Design the lower of two segments of a prosthetic thumb. Datum: middle of its lower hinge, x along the hinge, y to the back, z toward the tip.

The root below holds a 2 mm pin in two eyes of 3 mm radius, from x = ±2.75 to ±5.5. Behind the hinge its flat top at z = 0 is the stop at open; in front the palm rises at 8°. The thumb tip hinges at z = 28 on a 5 mm wide tongue of up to 3 mm radius, and its front is bevelled at 41°.

The lower joint bends 50°, and a 0.8 mm line must keep the upper one in step with it, up to 80°, as the tendon bends both. The line starts in the root and is taken up behind the upper tongue at 2.7 mm radius. It pulls up to 190 N. A 0.6 mm tendon runs 7.5 mm in front of both hinges, and a loop of 2 mm latex, strands at x = ±3.5, y = 4, opens the lower one. Dry indoor use, 20 a year.

The line sets the lower tongue. To turn 50° into 80° it must be paid out at 2.7 x 80 / 50 = 4.32 mm, so the tongue has a radius of 3.92 mm under a 0.8 mm line. A 2 mm bore leads the line across to the back of the upper hinge.

Two eyes at the top hold the upper pin in a 2.1 mm glued bore; the tongue runs on its pin in 2.2 mm. The lower front is bevelled at 59°, against 50 + 8 needed. The upper is at 41°, which with the tip's 41° clears 80°.

The section is a D, 13.4 mm wide, with its front 10.5 mm from the hinges, so that 2.6 mm of wall lies before the tendon's bore. That bore curves out at both ends on a 4 mm radius. The latex goes up one bore, round a groove in the back and down the other.

It is PETG, filament-printed solid on its back, so that layers run along the thumb and through the hinges.

CAD program (build123d, mm):

```python
"""Thumb base."""

import math
from build123d import *

RUN_D = 2.2
GLUE_D = 2.1
FIT_PLAY = 0.15
GLUE_LINE = 0.1
INDEX_L, MIDDLE_L, THUMB_L = (28.5, 27, 22), (31, 29, 23.5), (28, 24)
FINGER_RANGES, THUMB_RANGES = (90, 90, 70), (50, 80)
FINGER_W, THUMB_W, DIGIT_BACK = (13.4, 13, 12.4), (13.4, 13.4), 6  # widths; hinge edge to the flat back
FINGER_FRONT, THUMB_FRONT = 7.5, 10.5  # hinge edge to the round front
FINGER_TENDON, THUMB_TENDON = 5.3, 7.5  # hinge edge to the tendon
FRONT_R, BACK_CHAMFER, TIP_R = 5.8, 0.8, 2.2
FINGER_BEVEL, THUMB_BEVEL, THUMB_ROOT_BEVEL = 46, 41, 59
NAIL_Y, NAIL_Z, NAIL_FLAT, NAIL_LIP = 4.5, 5, 7.6, 0.4  # the slope at the back of a tip, and a flat that blunts its edge behind the anchor
TENDON_BORE = 2.2
BORE_SET, MOUTH_R, MOUTH_TURN = 0.75, 4, 46  # the bore lies behind the tendon, and curves forward into each bevel to give it a round lip
THROAT_D, THROAT_L, DRILL_PAST = 1.2, 3, 1  # a bore narrows under a knot
FERRULE_D = 2.4
FERRULE_DEPTH = 5
TONGUE_X = 2.5
HINGE_SKIN = 1.2
HINGE_PLAY = 0.25
FINGER_EYE_R, THUMB_EYE_R = 3.6, 3  # eyes and tongue round the root of each notch, which stays sharp only at the sides
FINGER_STOPS, THUMB_STOPS = (14, 11.5, DIGIT_BACK), (DIGIT_BACK, DIGIT_BACK)  # hinge edge to the back, at each joint
STOP_LAND, STOP_RELIEF, SPINE_LEAN, SPINE_KNEE = 3, 0.3, 18, 16  # a spine butts only on its outer land; its flanks lean in, and it falls to the next stop from its knee
PUNCH_D = 1  # a pin goes in from the far side and takes a drop of glue there; it is driven out through this notch
CORD_D = 2
CORD_BORE = 2.2
CORD_X, CORD_LOOP_Z = 3.5, 13  # looped behind the eyes and through the back of a base, it opens a finger's knuckle with 21 N mm against 5 of weight, and the thumb's lower joint with 18
LINE_D, LINE_X, LINE_BORE = 0.8, 1.2, 2  # braided UHMWPE, 900 N; its lane where two share a tongue, and its bore
LINE_R, THUMB_STEP_R = FINGER_EYE_R + LINE_D / 2, 2.7  # its radius on a finger's plain tongue, and on the thumb's stepped one; the radii set the ratios
FINGER_LINES = [((0, LINE_R), (LINE_X, LINE_R)), ((-LINE_X, LINE_R * FINGER_RANGES[2] / FINGER_RANGES[1]), (0, LINE_R))]  # lane and radius where each is paid out, and taken up
THUMB_LINES = [((0, THUMB_STEP_R * THUMB_RANGES[1] / THUMB_RANGES[0]), (LINE_X, THUMB_STEP_R))]
LINE_DROPS = (0, 12)
LINE_WASHER = (1.3, 3.5, 0.3)
FINGER_SEAT = 7.5
THUMB_SEAT = 3.5
ADJUSTER_D = 4
ADJUSTER_PITCH = 0.7
ADJUSTER_L = 7
ADJUSTER_TRAVEL = 2.5
ADJUSTER_LEAN = 12
ADJUSTER_MOUTH = 15.5
TAP_RUN_OUT = 1.2
TAP_L, ADJUSTER_CORE = ADJUSTER_L + ADJUSTER_TRAVEL, ADJUSTER_D - ADJUSTER_PITCH
ANCHOR_W, ANCHOR_T, ANCHOR_DEPTH, ANCHOR_Y = 9.4, 4, 6.5, 2.9  # the red cap over the last line's screw
FINGER_FORM = dict(widths=FINGER_W, front=FINGER_FRONT, tendon=FINGER_TENDON, bevels=[FINGER_BEVEL] * 3, ranges=FINGER_RANGES, lines=FINGER_LINES, far_side=-1,
                   eye=FINGER_EYE_R, stops=FINGER_STOPS, seat=FINGER_SEAT)
FORMS = {
    "thumb": dict(lengths=THUMB_L, widths=THUMB_W, front=THUMB_FRONT, tendon=THUMB_TENDON, bevels=[THUMB_ROOT_BEVEL, THUMB_BEVEL], ranges=THUMB_RANGES, lines=THUMB_LINES,
                  far_side=1, eye=THUMB_EYE_R, stops=THUMB_STOPS, seat=THUMB_SEAT, ferrule=True),
    "index": dict(FINGER_FORM, lengths=INDEX_L, ferrule=False), "middle": dict(FINGER_FORM, lengths=MIDDLE_L, ferrule=True)}
UP = (Align.CENTER, Align.CENTER, Align.MIN)
FAR = 300


def tan(degrees):
    return math.tan(math.radians(degrees))


def sin(degrees):
    return math.sin(math.radians(degrees))


def cos(degrees):
    return math.cos(math.radians(degrees))


def spot(frame, *point):
    """A point of a frame, in the frame that it stands in."""
    return (frame * Pos(*point)).position


def facing(point, direction):
    """A place at a point, with its z along a direction."""
    return Location(Plane(point, z_dir=direction))


def both_sides(points):
    return [(side * x, *rest) for x, *rest in points for side in (-1, 1)]


def block(x=(-FAR, FAR), y=(-FAR, FAR), z=(-FAR, FAR)):
    """A box between two values on each axis."""
    return Solid.make_box(x[1] - x[0], y[1] - y[0], z[1] - z[0], Plane((x[0], y[0], z[0])))


def rod(start, direction, d, length):
    return Solid.make_cylinder(d / 2, length, Plane(start, z_dir=direction))


def across(point, d, x0, x1):
    """A round bar along x through a point (y, z)."""
    return rod((x0, *point), (1, 0, 0), d, x1 - x0)


def bends(points, radius):
    """A line through corner points with rounded corners, as (point, heading) at the start, middle and end of each bend."""
    points = [Vector(p) for p in points]
    stations = [(points[0], (points[1] - points[0]).normalized())]
    for before, corner, after in zip(points, points[1:], points[2:]):
        come, go = (corner - before).normalized(), (after - corner).normalized()
        half = math.radians(come.get_angle(go)) / 2
        crown = corner + (go - come).normalized() * radius * (1 / math.cos(half) - 1)
        stations += [(corner - come * radius * math.tan(half), come), (crown, (come + go).normalized()), (corner + go * radius * math.tan(half), go)]
    return stations + [(points[-1], (points[-1] - points[-2]).normalized())]


def pipe(points, radius, d, inner=0):
    """A round bar, or a tube, along such a line."""
    at = [point for point, _ in bends(points, radius)]
    straights = [Edge.make_line(a, b) for a, b in zip(at[::3], at[1::3])]
    arcs = [Edge.make_three_point_arc(*at[k:k + 3]) for k in range(1, len(at) - 1, 3)]
    with BuildPart() as swept:
        with BuildSketch(Plane(at[0], z_dir=at[1] - at[0])):
            Circle(d / 2)
            if inner:
                Circle(inner / 2, mode=Mode.SUBTRACT)
        sweep(path=Wire(straights + arcs))
    return swept.part


def throat_depth(digit):
    """From the end of a tip to the foot of its throat."""
    return THROAT_L + (FERRULE_DEPTH if FORMS[digit]["ferrule"] else 0)


def mouth(y, bevel):
    """A tendon's bore that lies y before the hinge curves out through a bevel: a point outside, and the corner of the curve."""
    end_y, leg = y + MOUTH_R * (1 - cos(MOUTH_TURN)), MOUTH_R * tan(MOUTH_TURN / 2)
    corner = Vector(0, -y, end_y * tan(bevel) + leg * cos(MOUTH_TURN))
    return [corner - Vector(0, sin(MOUTH_TURN), cos(MOUTH_TURN)) * (leg + TENDON_BORE), corner]


def hinge_x(digit, k):
    """Half the width over the eyes of hinge k."""
    return FORMS[digit]["widths"][k] / 2 - HINGE_SKIN


def cord_y(digit):
    return FORMS[digit]["eye"] + CORD_D / 2


def round_tongue(lane, r, angle):
    """A point of a line, so many degrees from the front round the underside of a tongue, and its heading toward the tip."""
    return Vector(lane, -r * cos(angle), -r * sin(angle)), Vector(0, -sin(angle), cos(angle))


def line_exit(digit, k):
    """Where line k leaves the underside of tongue k for its washer."""
    return round_tongue(*FORMS[digit]["lines"][k][0], 90 - LINE_DROPS[k])


def line_start(digit, k):
    """The seat of line k's washer, under hinge k; z points out through the back."""
    leaves, heading = line_exit(digit, k)
    return facing(leaves + heading * (FORMS[digit]["seat"] - leaves.Y) / heading.Y, -heading)


def line_crossing(digit, k):
    """Line k in segment k: where it leaves that segment's tongue, and where it meets the next."""
    ((low_lane, pays), (high_lane, takes)), length = FORMS[digit]["lines"][k], FORMS[digit]["lengths"][k]
    slant = math.degrees(math.asin((pays + takes) / length))
    return round_tongue(low_lane, pays, -slant)[0], round_tongue(high_lane, -takes, -slant)[0] + (0, 0, length)


def line_end(digit, k):
    """Line k in the segment above: where it leaves the tongue, and the mouth of its screw's tapped hole, with z pointing out."""
    (lane, takes), lengths = FORMS[digit]["lines"][k][1], FORMS[digit]["lengths"]
    if k + 2 == len(lengths):
        return Vector(lane, takes, 0), Pos(0, ANCHOR_Y, lengths[-1] - ANCHOR_DEPTH)
    leaves, heading = round_tongue(lane, -takes, -ADJUSTER_LEAN)
    return leaves, facing(leaves + heading * ADJUSTER_MOUTH, heading)


def tongue_radii(digit, k):
    """The lines' radii on the two halves of a tongue, by side."""
    lines = FORMS[digit]["lines"]
    on_it = [line[0] for line in lines[k:k + 1]] + [line[1] for line in lines[:k][-1:]]
    return {side: next((r for lane, r in on_it if lane * side >= 0), FORMS[digit]["eye"] + LINE_D / 2) for side in (-1, 1)}


def tongue_room(digit, k, half=TONGUE_X + HINGE_PLAY, bare=False):
    """Round a tongue with its lines on it, or round the bare tongue."""
    return across((0, 0), 2 * (max(tongue_radii(digit, k).values()) + HINGE_PLAY) + (-LINE_D if bare else LINE_D), -half, half)


def eyes(digit, k, play=0):
    """The two eyes of hinge k; with play, their room in the segment above."""
    inner = TONGUE_X + HINGE_PLAY - play
    return [rod((side * inner, 0, 0), (side, 0, 0), 2 * (FORMS[digit]["eye"] + play), hinge_x(digit, k) + play - inner) for side in (-1, 1)]


def pin_way(digit, k):
    """The notches in the flat sides: the pin's, and the punch's."""
    side, half = FORMS[digit]["far_side"], hinge_x(digit, k)
    return [rod((side * half, 0, 0), (side, 0, 0), RUN_D, half), rod((-side * half, 0, 0), (-side, 0, 0), PUNCH_D, half)]


def pin_bore(digit, k):
    return across((0, 0), GLUE_D, -hinge_x(digit, k), hinge_x(digit, k))


def throat_length(digit, k):
    return (line_start(digit, k).position - line_exit(digit, k)[0]).length


def line_seat(digit, k):
    """The washer's pocket, and the throat before it."""
    seat = line_start(digit, k)
    return [seat * rod((0, 0, 0), (0, 0, 1), LINE_WASHER[1] + 2 * GLUE_LINE, FORMS[digit]["stops"][k]), seat * rod((0, 0, 0), (0, 0, -1), THROAT_D, throat_length(digit, k))]


def bore_between(start, end, d, past=0):
    heading = (end - start).normalized()
    return rod(start - heading * past, heading, d, (end - start).length + 2 * past)


def adjuster_room(digit, k):
    """The hole at the end of line k, printed at its core size and then tapped, and the line's way into it. The plastic springs back behind the tap, and so grips the screw."""
    leaves, hole = line_end(digit, k)
    return [hole * rod((0, 0, 0), (0, 0, -1), ADJUSTER_CORE, TAP_L + TAP_RUN_OUT), bore_between(leaves, spot(hole, 0, 0, -TAP_L), LINE_BORE, DRILL_PAST)]


digit = "thumb"
k = 0

form = FORMS[digit]
length, width, front, tendon, low_bevel, back = form["lengths"][k], form["widths"][k], form["front"], form["tendon"], form["bevels"][k], form["stops"][k]
is_tip, has_spine, far, top = k == len(form["lines"]), back > DIGIT_BACK, front + 1, Pos(0, 0, length)
with BuildPart() as part:
    with BuildSketch() as section:
        shoulder = DIGIT_BACK - BACK_CHAMFER
        flank = [(width / 2, shoulder), (width / 2 - (back - shoulder) * tan(SPINE_LEAN), back)] if has_spine else [(width / 2, back)]
        Polygon((-width / 2, -front), (width / 2, -front), *flank, *[(-x, y) for x, y in flank[::-1]], align=None)
        fillet(section.vertices().group_by(Axis.Y)[0], FRONT_R)
        chamfer(section.vertices().group_by(Axis.Y)[-1], BACK_CHAMFER)
    extrude(amount=length)
    if is_tip:
        fillet(part.edges().group_by(Axis.Z)[-1].filter_by_position(Axis.Y, -far, DIGIT_BACK - 1), TIP_R)
    with BuildSketch(Plane.YZ):
        Polygon((0, 0), (-far, far * tan(low_bevel)), (-far, 0), align=None)
        if is_tip:
            Polygon((DIGIT_BACK - NAIL_Y, length), (DIGIT_BACK, length - NAIL_Z), (DIGIT_BACK, length), align=None)
        else:
            Polygon((0, length), (-far, length), (-far, length - far * tan(form["bevels"][k + 1])), align=None)
        if has_spine:
            Polygon((form["stops"][k + 1], length), (back, SPINE_KNEE), (back, length), align=None)
            Polygon((-far, 0), (back - STOP_LAND, 0), (back - STOP_LAND, STOP_RELIEF), (-far, STOP_RELIEF), align=None)
    extrude(amount=width, both=True, mode=Mode.SUBTRACT)
    tendon_way = mouth(tendon - BORE_SET, low_bevel)
    if is_tip:
        tendon_way.append(Vector(0, BORE_SET - tendon, length - throat_depth(digit)))
        add(top * rod((0, -tendon, 0), (0, 0, -1), THROAT_D, throat_depth(digit) + DRILL_PAST), mode=Mode.SUBTRACT)
        if form["ferrule"]:
            add(top * rod((0, -tendon, 0), (0, 0, -1), FERRULE_D + 2 * GLUE_LINE, FERRULE_DEPTH), mode=Mode.SUBTRACT)
        with BuildSketch(Plane.XY.offset(length)):
            with Locations((0, ANCHOR_Y)):
                SlotOverall(ANCHOR_W + 2 * FIT_PLAY, ANCHOR_T + 2 * FIT_PLAY)
        extrude(amount=-ANCHOR_DEPTH, mode=Mode.SUBTRACT)
        add(block((-NAIL_FLAT / 2, NAIL_FLAT / 2), (ANCHOR_Y, DIGIT_BACK), (length - NAIL_Z + NAIL_LIP, length)), mode=Mode.SUBTRACT)
    else:
        tendon_way += [Vector(0, y, length - z) for _, y, z in mouth(tendon - BORE_SET, form["bevels"][k + 1])[::-1]]
        add(bore_between(*line_crossing(digit, k), LINE_BORE, DRILL_PAST), mode=Mode.SUBTRACT)
        add([top * room for room in (tongue_room(digit, k + 1), *pin_way(digit, k + 1))], mode=Mode.SUBTRACT)
        add([top * eye for eye in eyes(digit, k + 1)])
        add(top * pin_bore(digit, k + 1), mode=Mode.SUBTRACT)
    add(pipe(tendon_way, MOUTH_R, TENDON_BORE), mode=Mode.SUBTRACT)
    if k + 1 < len(form["lines"]):  # the second line starts in a finger's base
        add([top * room for room in line_seat(digit, k + 1)], mode=Mode.SUBTRACT)
    if k:  # the line from below ends here
        add(adjuster_room(digit, k - 1), mode=Mode.SUBTRACT)
    if k and not is_tip:  # the screwdriver's way to it
        add(line_end(digit, k - 1)[1] * rod((0, 0, 0), (0, 0, 1), ADJUSTER_D + 2 * FIT_PLAY, length), mode=Mode.SUBTRACT)
    if not k:  # the elastic goes up one bore, round a groove in the back, and down the other
        groove = CORD_BORE / 2 + FIT_PLAY
        for outer, floor in [(CORD_X + groove, cord_y(digit) - groove)] + [(width, DIGIT_BACK + CORD_D)] * has_spine:
            with BuildSketch(Plane.XZ.offset(-back)):
                with Locations((0, CORD_LOOP_Z)):
                    Circle(outer)
                    Circle(CORD_X - groove, mode=Mode.SUBTRACT)
                    Rectangle(width, CORD_X + groove, align=(Align.CENTER, Align.MIN), mode=Mode.INTERSECT)
            extrude(amount=back - floor, mode=Mode.SUBTRACT)
        with Locations(*both_sides([(CORD_X, cord_y(digit))])):
            Cylinder(CORD_BORE / 2, CORD_LOOP_Z, align=UP, mode=Mode.SUBTRACT)
    add([*eyes(digit, k, HINGE_PLAY), *pin_way(digit, k)], mode=Mode.SUBTRACT)
    add([rod((0, 0, 0), (side, 0, 0), 2 * r - LINE_D, TONGUE_X) for side, r in tongue_radii(digit, k).items()])
    add(across((0, 0), RUN_D, -TONGUE_X, TONGUE_X), mode=Mode.SUBTRACT)

result = part.part
```
